- Shaft of a hoist motor, with the drive at one end and a holding brake at the other.
- Datum: the inward face of the front bearing 6205 (25 × 52 × 15); plus points to the brake. That bearing fills −15 to 0, the rear one 117 to 132.
- Rotor core: 32 mm bore, 12 to 100. It must not turn or creep.
- Brake hub: 20 mm bore, 137 to 155, with a keyway for a 6 × 6 × 14 key. It must not slide off.
- Coupling sleeve: involute spline, module 0.8, 18 teeth, starting at −17.5. The driven shaft's end stands in it at −45.5.
- 16.9 Nm rated and 37 Nm peak at 1,700 rpm; the brake adds stops of 30 Nm.
- 3,000 a year, running dry inside a closed motor.

Everything on this shaft is pushed on from one end or the other, so it is thickest near the middle and steps down both ways. It is turned from C45. That is strong enough for the torque, and its splines can be induction-hardened without treating the whole shaft.

The core's seat is ground to 32.06 mm for a 32 mm bore; the press fit carries the torque without a key. A 36 mm collar stops the core. Shoulders of 31 mm locate both bearings.

The thinnest place under torque is the 12.1 mm neck where the spline hob runs out: 16 × 37,000 / (π × 12.1³) = 106 MPa.

At the brake end the key takes 30 Nm / 10 mm = 3.0 kN. The shaft ends 0.5 mm inside the hub, so a washer under a screw in the M8 end thread clamps the hub and not the shaft. Ground seats have small undercuts at their shoulders, which let the wheel run out.

The model, in CadQuery:

```python
"""Rotor shaft, along z. The brief's datum lies at z = -70, and the brake is toward minus z."""

from math import acos, cos, degrees, pi, radians, sin, sqrt, tan
import cadquery as cq

BACKLASH = 0.08
MOTOR_SPLINE = (0.8, 18)
BEARINGS = {"6205": (25, 52, 15)}
PRESS = 0.03
JOURNAL = 0.01
NECK_R, UNDERCUT_R, UNDERCUT_DEPTH, UNDERCUT_L = 1, 0.6, 0.3, 2.5  # DIN 509 E
THREADS = {8: (1.25, 6.8)}  # pitch, tap drill
COUPLING = (-52.5, 2.5)
SPLINE_RUN_OUT = 15
ROTOR_SPLINE = (COUPLING[0] - 0.5 + SPLINE_RUN_OUT, sum(COUPLING) / 2 - 0.5)
CORE = (-170, -82)
CORE_SEAT = 32
FRONT_BEARING_AT = -70
REAR_BEARING_AT = -202
BRAKE_HUB, BRAKE_HUB_BORE, HUB_THREAD_L = (-225, -207), 20, 17
KEY_W, KEY_L, KEY_FLOOR, KEY_TOP = 6, 14, 6.5, 12.8  # DIN 6885 A


def polar(r, angle):
    return r * cos(radians(angle)), r * sin(radians(angle))


def neck_d(module, teeth):
    """Just under the roots, where the hob runs out."""
    return round(module * (teeth + 2) - 4.5 * module - 0.26, 1)


def involute(module, teeth, backlash=BACKLASH):
    """The section of a 20 degree gear, with a tooth on the x axis."""
    pressure = radians(20)
    pitch = module * teeth / 2
    base, tip, root = pitch * cos(pressure), pitch + module, pitch - module * 1.25
    half = pi / 2 / teeth - backlash / 2 / pitch + tan(pressure) - pressure
    radii = [base + (tip - base) * (k / 5) ** 1.5 for k in range(6)]
    flank = [(r, degrees(half - tan(acos(base / r)) + acos(base / r))) for r in radii]
    foot, step = flank[0][1], 360 / teeth

    section = cq.Workplane("XY").moveTo(*polar(root, -foot))
    for middle in (step * k for k in range(teeth)):
        rise, fall = ([polar(r, middle + side * a) for r, a in flank] for side in (-1, 1))
        section = (
            section.lineTo(*rise[0])
            .spline(rise[1:], includeCurrent=True)
            .threePointArc(polar(tip, middle), fall[-1])
            .spline(fall[-2::-1], includeCurrent=True)
            .lineTo(*polar(root, middle + foot))
            .threePointArc(polar(root, middle + step / 2), polar(root, middle + step - foot))
        )
    return section.close()


def undercut(r, shoulder, back):
    """The grinding relief where a seat meets a shoulder; back points from the shoulder to the seat."""
    floor, run = r - UNDERCUT_DEPTH, UNDERCUT_DEPTH / tan(radians(15))
    bend = UNDERCUT_R * (1 - sqrt(0.5))
    return (
        cq.Workplane("XZ")
        .moveTo(r + UNDERCUT_DEPTH, shoulder + back * (UNDERCUT_L + run))
        .lineTo(floor, shoulder + back * (UNDERCUT_L - run))
        .lineTo(floor, shoulder + back * UNDERCUT_R)
        .threePointArc((floor + bend, shoulder + back * bend), (floor + UNDERCUT_R, shoulder))
        .lineTo(r + UNDERCUT_R, shoulder)
        .close()
        .revolve(360, (0, 0, 0), (0, 1, 0))
    )


hub_r = (BRAKE_HUB_BORE - 0.03) / 2
journal_r = (BEARINGS["6205"][0] + JOURNAL) / 2
core_r = (CORE_SEAT + 2 * PRESS) / 2
neck_r = neck_d(*MOTOR_SPLINE) / 2
start = BRAKE_HUB[0] + 0.5
rear_shoulder = REAR_BEARING_AT + BEARINGS["6205"][2]
neck_start = COUPLING[0] - 0.5
neck_bend = NECK_R * (1 - sqrt(0.5))

# turned shaft, up to the spline
shaft = (
    cq.Workplane("XZ")
    .moveTo(0, start)
    .lineTo(hub_r - 0.3, start)
    .lineTo(hub_r, start + 0.3)
    .lineTo(hub_r, BRAKE_HUB[1])
    .lineTo(journal_r, BRAKE_HUB[1])
    .lineTo(journal_r, rear_shoulder)
    .lineTo(31 / 2, rear_shoulder)
    .lineTo(31 / 2, CORE[0] - 1.5)
    .lineTo(core_r, CORE[0])
    .lineTo(core_r, CORE[1])
    .lineTo(36 / 2, CORE[1])
    .lineTo(36 / 2, CORE[1] + 6)
    .lineTo(31 / 2, CORE[1] + 6)
    .lineTo(31 / 2, FRONT_BEARING_AT)
    .lineTo(journal_r, FRONT_BEARING_AT)
    .lineTo(journal_r, neck_start)
    .lineTo(neck_r + NECK_R, neck_start)
    .threePointArc((neck_r + neck_bend, neck_start + neck_bend), (neck_r, neck_start + NECK_R))
    .lineTo(neck_r, ROTOR_SPLINE[0])
    .lineTo(0, ROTOR_SPLINE[0])
    .close()
    .revolve(360, (0, 0, 0), (0, 1, 0))
)

# grinding reliefs
for r, shoulder, back in (
    (hub_r, BRAKE_HUB[1], -1),
    (journal_r, rear_shoulder, -1),
    (core_r, CORE[1], -1),
    (journal_r, FRONT_BEARING_AT, 1),
):
    shaft = shaft.cut(undercut(r, shoulder, back))

# a blind thread, drilled three pitches deeper
pitch, drill = THREADS[8]
end_face = cq.Workplane("XY", origin=(0, 0, start))
shaft = shaft.cut(end_face.circle(8 / 2).extrude(HUB_THREAD_L))
shaft = shaft.cut(end_face.circle(drill / 2).extrude(HUB_THREAD_L + 3 * pitch))

# motor spline
spline = (
    involute(*MOTOR_SPLINE)
    .extrude(ROTOR_SPLINE[1] - ROTOR_SPLINE[0])
    .translate((0, 0, ROTOR_SPLINE[0]))
)
shaft = shaft.union(spline)

# brake key
brake_key = (
    cq.Workplane("YZ", origin=(KEY_FLOOR, 0, sum(BRAKE_HUB) / 2))
    .slot2D(KEY_L, KEY_W, 90)
    .extrude(KEY_TOP - KEY_FLOOR)
)

result = shaft.cut(brake_key)
```
